- One of three tie rods that hold a die casting machine's shot cylinder to its fixed platen, so that the shot's recoil stays out of the base. This is a lower one.
- Datum: the die face, x = 0. The rod's axis lies 330 mm beside the machine's centre and 830 mm above the floor; the top rod is at 2,070 mm.
- Platen: back at x = 490, with a hole threaded M85 x 4, 120 mm deep.
- Support plate: x = 2,725 to 2,925, bore 85.4 mm, with a recess for a nut from x = 2,855. All nuts are M85 x 4; two more bear on the platen's back and the plate's front.
- A ladler's column passes 45 mm from the axis.
- Load: the plunger pushes with 782 kN, at its lowest 1,250 mm above the floor. One lower rod takes 782 x (2,070 - 1,250) / 1,240 / 2 = 259 kN at each shot from there.
- The screws at the plate's foot allow 1 mm of stretch.
- Hot, with splashes of metal and release agent. 60 a year.

A pull of up to 259 kN comes with every shot, so the threads must resist fatigue. At their root, 80.1 mm, the stress is 259,000 / 5,040 = 51 N/mm². That is low for quenched and tempered 42CrMo4.

The rod must also be stiff. From the platen to the nut's seat in the support plate are 2,365 mm, and 85 mm of steel stretch there by 259,000 x 2,365 / (5,675 x 206,000) = 0.5 mm. More diameter would help, but the ladler's column leaves only 2.5 mm beside the rod.

So it is one plain bar of 85 mm, 2,553 mm long, turned and threaded at both ends. It begins 120 mm deep in the platen and ends 2 mm inside the support plate's back. The crests of the thread in the platen are turned to 84.6 mm, so that the long thread goes in freely. Chamfers of 4 mm lead the threads in. Paint protects it.

The part in build123d (millimetres):

```python
"""Low shot rod."""

import math
from build123d import *

FIXED_T = 490
SUPPORT_X0 = 2725
SUPPORT_T = 200
SUPPORT_X1 = SUPPORT_X0 + SUPPORT_T
LOW_ROD_D = 85
STUD_L = 120
STUD_CREST = 0.4
X = Vector(1, 0, 0)
Y = Vector(0, 1, 0)
ADD = Mode.ADD


def blended(points, radii, closed):
    """Lines through the points, with an arc at each corner that has a radius."""
    marks = []
    for k, (corner, radius) in enumerate(zip(points, radii)):
        if not radius:
            marks.append([corner])
            continue
        back, on = (points[k - 1] - corner).normalized(), (points[(k + 1) % len(points)] - corner).normalized()
        half = math.acos(back.dot(on)) / 2
        reach = radius / math.tan(half)
        marks.append([corner + back * reach, corner + (back + on).normalized() * (radius / math.sin(half) - radius), corner + on * reach])
    edges = []
    for mark, after in zip(marks, marks[1:] + [marks[0] if closed else None]):
        if len(mark) == 3:
            edges.append(Edge.make_three_point_arc(*mark))
        if after and (after[0] - mark[-1]).length > 1e-6:
            edges.append(Edge.make_line(mark[-1], after[0]))
    return Wire(edges)


def sketch(outline):
    """A face from corners (u, v) or (u, v, radius)."""
    return Face(blended([Vector(*p[:2]) for p in outline], [p[2] if len(p) > 2 else 0 for p in outline], True))


def turn(axis, profile, mode=ADD):
    """A revolved profile of (diameter, place along the axis[, corner radius])."""
    radial = Y if axis == X else X
    plane = Plane((0, 0, 0), x_dir=radial, z_dir=radial.cross(axis))
    revolve(plane * sketch([(d / 2, *rest) for d, *rest in profile]), Axis((0, 0, 0), axis), mode=mode)


def stepped(axis, start, *steps, hole=0, edge=1, root=0):
    """A turned piece of steps (diameter, up to), with both ends chamfered; root: the radius of its inside corners."""
    profile, at, sizes = [], start, [0, *(d for d, _ in steps), 0]
    for (d, end), before, after in zip(steps, sizes, sizes[2:]):
        profile += [(d, at, root if before > d else 0), (d, end, root if after > d else 0)]
        at = end
    first, last = sizes[1], sizes[-2]
    lead = math.copysign(edge, at - start)
    turn(axis, [(hole, start), (first - 2 * edge, start), (first, start + lead), *profile[1:-1], (last, at - lead), (last - 2 * edge, at), (hole, at)])


with BuildPart() as piece:
    stepped(X, FIXED_T - STUD_L, (LOW_ROD_D - STUD_CREST, FIXED_T), (LOW_ROD_D, SUPPORT_X1 - 2), edge=4)

result = piece.part
```
